Please design the ion collector for a hot-cathode gauge. It surrounds the grid, catches ions, and must let gas through freely.

Origin: gauge axis, at the lower end of the grid. The grid is Ø8.2 outside, 22.5 mm tall, at +225 V; its tails and post reach 8.1 mm from the axis. The collector is at 0 V and is carried by two insulated Ø1.2 posts, parallel to the axis at x = 0, y = ±10.6, which rise from height 0. A third rod, Ø1.2 at +25 V, passes at x = 9, y = −0.69. Grid pins come down to 24.5 mm, up to 8.9 mm from the axis. The earthed vessel has a Ø30 bore.

The collector goes on last, from below, over the finished grid. It works in high vacuum next to a 1,400 °C filament. 3,000 a year.

Wrapping the sheet round the outside of the posts gives the +25 V rod the most room. That makes an inside radius of 11.2 mm and, in 0.3 mm stainless, Ø23 outside. The rod then clears it by 1.57 mm, and it clears the vessel wall by 3.5 mm. A height of 24 mm covers the grid's 22.5 mm and stops short of the pins.

For gas there are five rows of 18 windows, 2.8 mm square with 0.5 mm corners, at 4 mm pitch. They open 90 × 7.6 = 684 of 1,710 mm², or 40%, and both ends are open too. The webs are about 1.2 mm, wide enough to cut and roll cleanly, and solid bands of 2.6 mm keep the ends round.

The windows are laser cut flat, then the sheet is rolled. With 18 columns, a solid web falls on each post. One of these webs holds the seam, a 0.2 mm gap, so the post backs the seam weld over its full height.

The part in FreeCAD (millimetres):

```python
"""Cage. The ion collector, on two insulated posts; one of them backs the whole seam.

Drawn with the seam on +X. Turn it by -90 degrees about Z to fit it: the seam then lies on the post at y = -10.6.
"""

import FreeCAD as App
import Part
from FreeCAD import Vector

SHEET_T = 0.3
CAGE_D, CAGE_H = 23, 24
ROWS, COLUMNS, ROW_PITCH = 5, 18, 4
WINDOW, WINDOW_R = 2.8, 0.5
CAGE_SEAM = 1  # degrees of gap, which the seam weld closes

origin, z_axis = Vector(0, 0, 0), Vector(0, 0, 1)

r_out = CAGE_D / 2
r_in = r_out - SHEET_T
profile = Part.Face(Part.makePolygon([
    Vector(r_in, 0, 0),
    Vector(r_out, 0, 0),
    Vector(r_out, 0, CAGE_H),
    Vector(r_in, 0, CAGE_H),
    Vector(r_in, 0, 0),
]))
profile = profile.rotated(origin, z_axis, CAGE_SEAM / 2)
cage = profile.revolve(origin, z_axis, 360 - CAGE_SEAM)

# The window cutter reaches 1 mm either side of the outer radius
window = Part.makeBox(2, WINDOW, WINDOW, Vector(r_out - 1, -WINDOW / 2, -WINDOW / 2))
window = window.makeFillet(WINDOW_R, [e for e in window.Edges if e.BoundBox.XLength > 1])

windows = []
for i in range(COLUMNS):
    for j in range(ROWS):
        z = CAGE_H / 2 + (j - (ROWS - 1) / 2) * ROW_PITCH
        windows.append(
            window.translated(Vector(0, 0, z)).rotated(origin, z_axis, (i + 0.5) * 360 / COLUMNS)
        )
cage = cage.cut(windows)

result = cage
Part.show(result)
```
